The last bend of a robot's wrist needs a fork that swings ±125° round a neck, 70 mm wide and 72 mm at 100 mm from the swing axis, and carries a 50 kg load, its centre 275 mm ahead of the swing axis; the drive peaks at 710 N·m. Take z along the swing axis and x toward the tool, from where the wrist's axes cross: the neck ends in a 90 mm disc round the swing axis, from z = -35 to 48; a reducer sits on z = 78 with a 120 mm body 18 mm deep and twelve M6 on a 143 mm circle, above the neck's 98 mm lip; a 72 x 9 mm bearing starts at z = -53, followed toward the neck by a 63 x 5 mm seal; gears of 43.5, 46.5 and 43.5 mm turn at (0, 0), (36, 21.6) and (72, 0) between z = -55 and -67, under a lid at -70; a 36 mm bearing sleeve enters at x = 72; a second reducer, with a 104 mm pilot and eight M6 on a 121 mm circle, sits on x = 108. Yearly need: 1,500, for greased gears in a moulding hall.

Two cheeks have to hold a reducer and a bearing in line, about 126 mm apart, while the load pulls on the front. One piece does that without a bolted joint in the load path. It is sand cast solid in A356, brought to T6 and milled. The gear room is open to the lid, so a cutter reaches it and no core is needed.

The web between the cheeks decides the swing. Its back is a blunt wedge whose flanks slope at about 55° to the x axis, so at 125° a flank lies nearly parallel to the neck. Its plane passes 37.3 mm from the swing axis, and the neck's side is 35 mm from it, which leaves 2.3 mm, and about 1.7 mm where the neck is 72 mm wide. The wedge's tip, at x = 48.2, clears the neck's round end by 3.2 mm. A flat web would have to stand much further forward.

The upper cheek is bored through at 120 mm for the reducer's body. Below it, a 103 mm cut in the back of the web clears the neck's lip by 2.5 mm. Behind the front reducer, a 40 mm bore leads to the bevel gears.

The part in CadQuery (millimetres):

```python
"""Fork."""

import math
import cadquery as cq

X, Y, Z = cq.Vector(1, 0, 0), cq.Vector(0, 1, 0), cq.Vector(0, 0, 1)
CENTRE = (0, 0)
PITCH = {4: 0.7, 6: 1}
DRAFT = math.tan(math.radians(1.5))
STOCK = 3  # on the machined faces of castings
LEAD = 0.5  # lead-in chamfer


def polar(radius, angle, centre=CENTRE):
    return centre[0] + radius * math.cos(math.radians(angle)), centre[1] + radius * math.sin(math.radians(angle))


def ring(diameter, count, centre=CENTRE):
    """A bolt circle; it straddles the first axis."""
    return [polar(diameter / 2, (180 + 360 * k) / count, centre) for k in range(count)]


def oblong(u0, u1, v0, v1, radius):
    """The four corner circles of a rounded rectangle."""
    corners = [(u0 + radius, v0 + radius), (u1 - radius, v0 + radius), (u1 - radius, v1 - radius), (u0 + radius, v1 - radius)]
    return [(u, v, radius) for u, v in corners]


def level(way, at):
    if way.x:
        return cq.Workplane("YZ", origin=(at, 0, 0))
    if way.y:
        return cq.Workplane("XZ", origin=(0, at, 0))
    return cq.Workplane("XY", origin=(0, 0, at))


def belt(plane, circles):
    """The outline of a belt drawn anticlockwise round the circles."""
    pairs = list(zip(circles, circles[1:] + circles[:1]))
    normals = [math.degrees(math.atan2(b[1] - a[1], b[0] - a[0]) - math.acos((a[2] - b[2]) / math.dist(a[:2], b[:2]))) for a, b in pairs]
    outline = plane.moveTo(*polar(circles[0][2], normals[-1], circles[0]))
    for k, (a, b) in enumerate(pairs):
        wrap = (normals[k] - normals[k - 1]) % 360
        outline = outline.threePointArc(polar(a[2], normals[k - 1] + wrap / 2, a), polar(a[2], normals[k], a))
        outline = outline.lineTo(*polar(b[2], normals[k], b))
    return outline.close()


def drafted(way, circles, low, high, parting):
    """A cast prism that has the belt's outline at the parting and leans in from there."""
    sections = [belt(level(way, s), [(u, v, r - abs(s - parting) * DRAFT) for u, v, r in circles]) for s in (low, parting, high)]
    return cq.Solid.makeLoft([s.val() for s in sections], True)


def holes(way, at, spots, profile):
    """Turned cutters with these (diameter, z) corners, z rising to the face; `way` points out of the face."""
    points = [(d / 2, z) for d, z in profile] + [(0, 0)]
    cutter = cq.Workplane("XZ").polyline(points).close().revolve(360, (0, 0), (0, 1)).val()
    plane = level(way, at).plane
    seats = [cq.Location(cq.Plane(plane.toWorldCoords(spot), plane.xDir, way)) for spot in spots]
    return cq.Workplane().newObject([cutter.moved(seat) for seat in seats])


def bored(way, at, spots, d, depth, lead=LEAD):
    mouth = [(d, -lead), (d + 2 * lead, 0)] if lead else [(d, 0)]
    return holes(way, at, spots, [(0, -depth), (d, -depth)] + mouth)


def sunk(way, at, spots, d, depth):
    return bored(way, at, spots, d, depth, 0)


def drilled(way, at, spots, d, depth):
    return holes(way, at, spots, [(0, -depth - 0.3 * d), (d, -depth), (d, 0)])


def tapped(way, at, spots, d, depth):
    drill = d - PITCH[d]
    end = -depth - 3 * PITCH[d]  # how deep the drill's full diameter goes
    return holes(way, at, spots, [(0, end - 0.3 * drill), (drill, end), (drill, -depth), (d, -depth), (d, 0)])


def zero_hole(way, at, spot):
    """An axis is at zero when the mastering gauge's two pins enter these holes in both of its links"""
    return holes(way, at, [spot], [(0, -10 - 0.3 * 5.8), (6, -10), (6, 0)])


J5_FLANGE, J5_BODY, J5_CARRIER = 12, 120, 42
J5_BOLTS = (143, 12, 6)  # circle, count, thread
J6_PILOT, J6_BACK = 104, 60
J6_BOLTS = (121, 8, 6)
BEARINGS = {"6811": (55, 72, 9)}
PRESS = 0.01  # comes off the seat of an outer ring (K7)
SEAT = {number: outside - PRESS for number, (_, outside, _) in BEARINGS.items()}

TONGUE_TOP = 48
LIP_RADIUS, LIP_UNDER = 49, 39  # the lip is the land of the J5 carrier's O-ring
SLEEVE_D = 36
FORK_TOP = TONGUE_TOP + J5_CARRIER - J5_FLANGE
RING_UNDER, RING_RADIUS = 57, 82
CHEEK_TOP, CHEEK_UNDER, CHEEK_RADIUS = -37, -70, 52
FORK_FRONT, FORK_SIDE, UPRIGHT_X = 108, 62, 72
CHEEK_MODULE, CHEEK_TEETH, IDLER_TEETH = 1.5, 27, 29
IDLER_ANGLE = math.acos(UPRIGHT_X / (CHEEK_MODULE * (CHEEK_TEETH + IDLER_TEETH)))
IDLER = (UPRIGHT_X / 2, UPRIGHT_X / 2 * math.tan(IDLER_ANGLE))
GEAR_FLOOR, CHEEK_SEAL = -53, (55, 63, 5)  # the seal runs on the neck's 55 mm sleeve, between the cheek's bearing and the open air
CHEEK_BEARING = GEAR_FLOOR + BEARINGS["6811"][2]
CHEEK_LIP = CHEEK_BEARING + CHEEK_SEAL[2] + 0.5
WEB = [(48.5, -4), (88, -60), (FORK_FRONT, -FORK_SIDE), (FORK_FRONT, FORK_SIDE), (88, 60), (48.5, 4), (48.2, 0)]  # clears the neck at both ends of J5
CHEEK_COVER_SPOTS = [(-44, 0), (-10, -43), (45, -42), (80, -40), (80, 40), (-10, 43)]
UPRIGHT = (UPRIGHT_X, 0)
UPRIGHT_SLEEVE_AT = -41
IDLER_BOLT_AT = GEAR_FLOOR + 2.5
CHEEK_DRAIN = (-Y, -CHEEK_RADIUS - 2.5, [(70, -60)])
J6_INLET_AT = 48
J6_INLET = (Y, J6_INLET_AT, [(93, 0)])  # it leads to the last mitre pair; the nipple lies below the face of the web, which stops J5 on the neck


def fork_casting():
    casting = level(Z, CHEEK_TOP - 4).polyline(WEB).close().extrude(RING_UNDER - CHEEK_TOP + 8)
    for outline, low, high in (([(0, 0, RING_RADIUS), (104, -56, 7), (104, 56, 7)], RING_UNDER, FORK_TOP + 4.5),
                               ([(0, 0, CHEEK_RADIUS), (104, -48, 7), (104, 48, 7)], CHEEK_UNDER - 3.5, CHEEK_TOP + 0.5)):
        cheek = belt(level(Z, low - 1), outline).extrude(high - low + 2)
        casting = casting.union(cheek.intersect(drafted(Y, oblong(-100, FORK_FRONT + 2.9, low, high, 3), -90, 90, 0)))
    front = drafted(Y, oblong(90, FORK_FRONT + 3.5, CHEEK_TOP - 9, RING_UNDER + 14, 3), -FORK_SIDE - 1.5, FORK_SIDE + 1.5, 0)
    boss = (
        cq.Workplane("XZ")
        .polyline([(87, 0), (87, 55), (92, 64), (100, 67.5), (FORK_FRONT + 2, 67.5), (FORK_FRONT + 4.5, 0)])
        .close()
        .revolve(360, (0, 0), (1, 0))
    )
    return casting.union(front).union(boss)


FORK_CUTS = [
    # machined faces
    belt(level(Z, FORK_TOP), [(0, 0, RING_RADIUS + 2), (104, -56, 12), (104, 56, 12)]).extrude(3 * STOCK),
    belt(level(Z, CHEEK_UNDER), [(0, 0, CHEEK_RADIUS + 2), (104, -56, 12), (104, 56, 12)]).extrude(-3 * STOCK),
    belt(level(X, FORK_FRONT), oblong(-72, 72, -76, 84, 10)).extrude(3 * STOCK),
    # J5 reducer
    bored(Z, FORK_TOP, [CENTRE], J5_BODY, FORK_TOP - RING_UNDER + 1),
    bored(Z, RING_UNDER - 1, [CENTRE], 2 * LIP_RADIUS + 5, RING_UNDER - LIP_UNDER, 0),
    tapped(Z, FORK_TOP, ring(*J5_BOLTS[:2]), J5_BOLTS[2], 14),
    # gear case in the lower cheek
    belt(level(Z, CHEEK_UNDER), [(0, 0, 37.5), (UPRIGHT_X, 0, 28.5), (*IDLER, 25)]).extrude(GEAR_FLOOR - CHEEK_UNDER),
    bored(-Z, GEAR_FLOOR, [CENTRE], SEAT["6811"], BEARINGS["6811"][2]),
    bored(-Z, CHEEK_BEARING, [CENTRE], CHEEK_SEAL[1], CHEEK_LIP - CHEEK_BEARING),
    bored(-Z, CHEEK_LIP, [CENTRE], CHEEK_SEAL[0] + 3, 3, 0),
    bored(-Z, GEAR_FLOOR, [UPRIGHT], 56, UPRIGHT_SLEEVE_AT - GEAR_FLOOR, 0),
    bored(-Z, UPRIGHT_SLEEVE_AT, [UPRIGHT], SLEEVE_D, 33),
    sunk(-Z, GEAR_FLOOR, [IDLER], 8, IDLER_BOLT_AT - GEAR_FLOOR),
    tapped(-Z, IDLER_BOLT_AT, [IDLER], 4, 16),
    tapped(-Z, UPRIGHT_SLEEVE_AT, ring(45.5, 4, UPRIGHT)[::3], 4, 10),
    tapped(-Z, CHEEK_UNDER, CHEEK_COVER_SPOTS, 4, 9),
    # J6 reducer
    bored(X, FORK_FRONT, [CENTRE], J6_PILOT, 4.5),
    bored(X, FORK_FRONT - 4.5, [CENTRE], J6_BACK + 4, 6, 0),
    bored(X, FORK_FRONT - 10.5, [CENTRE], 40, 22, 0),
    tapped(X, FORK_FRONT, ring(*J6_BOLTS[:2]), J6_BOLTS[2], 15),
    # grease ways and the mastering hole
    drilled(*CHEEK_DRAIN, 5, 28),
    tapped(*CHEEK_DRAIN, 6, 10),
    zero_hole(Y, FORK_SIDE + 4, (FORK_FRONT - 9, 14)),
    sunk(Y, FORK_SIDE + 6, J6_INLET[2], 16, FORK_SIDE + 6 - J6_INLET_AT),
    drilled(*J6_INLET, 5, 30),
    tapped(*J6_INLET, 6, 8),
]

fork = fork_casting()
for cutter in FORK_CUTS:
    fork = fork.cut(cutter, clean=False)

result = fork
```
